Number needed: 16,000 a year, eight to a chest of drawers, half on the left and half on the right. The assemblers should not have to sort them.

The part spans from front post to rear post, 354 mm face to face, and carries one ball-bearing drawer slide on its side. That side lies flush with the posts' inner faces; outward there is 38 mm of room. The slide is 45 mm high and has 4.5 mm screw holes on its centreline, 19, 147 and 307 mm behind the front post's face. Its steel is 1.2 mm thick.

The worst load is a child hanging on the corner of the open drawer: 267 N down, 391 mm in front of the front post's rear face, all on one slide. Hidden inside the case, dry.

Taking moments about the front post's face, the rear joint is pulled up by 267 × 391 / 354 = 295 N and the front one pushed down by 562 N. If the slide's end screws carry it all, the bearer bends most at the rear screw: 295 N × 47 mm = 13.9 Nm. A beech bar 60 high and 18 thick then sees 1.3 MPa.

So the joints matter more than the bar. Each end has two 8 mm dowels, 32 mm apart, in holes 16 mm deep. The 60 mm height gives them room and backs the whole slide.

The slide takes 4 × 14 screws, which leave 12.8 mm in the wood. Their 2.8 mm pilots go right through and are repeated from the other end, six in all, so the piece fits left or right and either way round. It is sawn, bored in a jig and sealed; paint would be wasted inside the case.

The model, in CadQuery:

```python
"""Slide bearer, centred on the origin: y runs to the rear and z up, with the front post's rear face at y = -177."""

import cadquery as cq

CASE_D = 450
FRONT_POST_D, REAR_POST_D = 40, 56
RAIL_T = 18
REAR_POST_Y = CASE_D - REAR_POST_D
SIDE_L = REAR_POST_Y - FRONT_POST_D
SIDE_Y = FRONT_POST_D + SIDE_L / 2
BEARER_H = 60
ROOM = 1
SLIDE_SET_BACK = 3  # behind the drawer's face, so that the slide's own stop ends the stroke
CABINET_HOLES = [37, 165, 325]
BEAD_H = 5
BEAD_PROUD = 1
FACE_T = 15
BOX_Y = BEAD_H - BEAD_PROUD + FACE_T
DOWEL_D = 8
DOWEL_L = 30
UPRIGHT_SPREAD = 32
DOWEL_DEEP = DOWEL_L / 2 + ROOM
SLIDE_SCREW_PILOT = 2.8


def pair(middle, spread):
    return [middle - spread / 2, middle + spread / 2]


thickness = RAIL_T

dowel_points = [(0, z) for z in pair(0, UPRIGHT_SPREAD)]
screw_points = [(end * (BOX_Y + SLIDE_SET_BACK + y - SIDE_Y), 0) for end in (-1, 1) for y in CABINET_HOLES]

result = (
    cq.Workplane("XY")
    .box(thickness, SIDE_L, BEARER_H)
    .faces("<Y").workplane(origin=(0, 0, 0))
    .pushPoints(dowel_points)
    .hole(DOWEL_D, DOWEL_DEEP)
    .faces(">Y").workplane(origin=(0, 0, 0))
    .pushPoints(dowel_points)
    .hole(DOWEL_D, DOWEL_DEEP)
    .faces(">X").workplane(origin=(0, 0, 0))
    .pushPoints(screw_points)
    .hole(SLIDE_SCREW_PILOT)
)
```
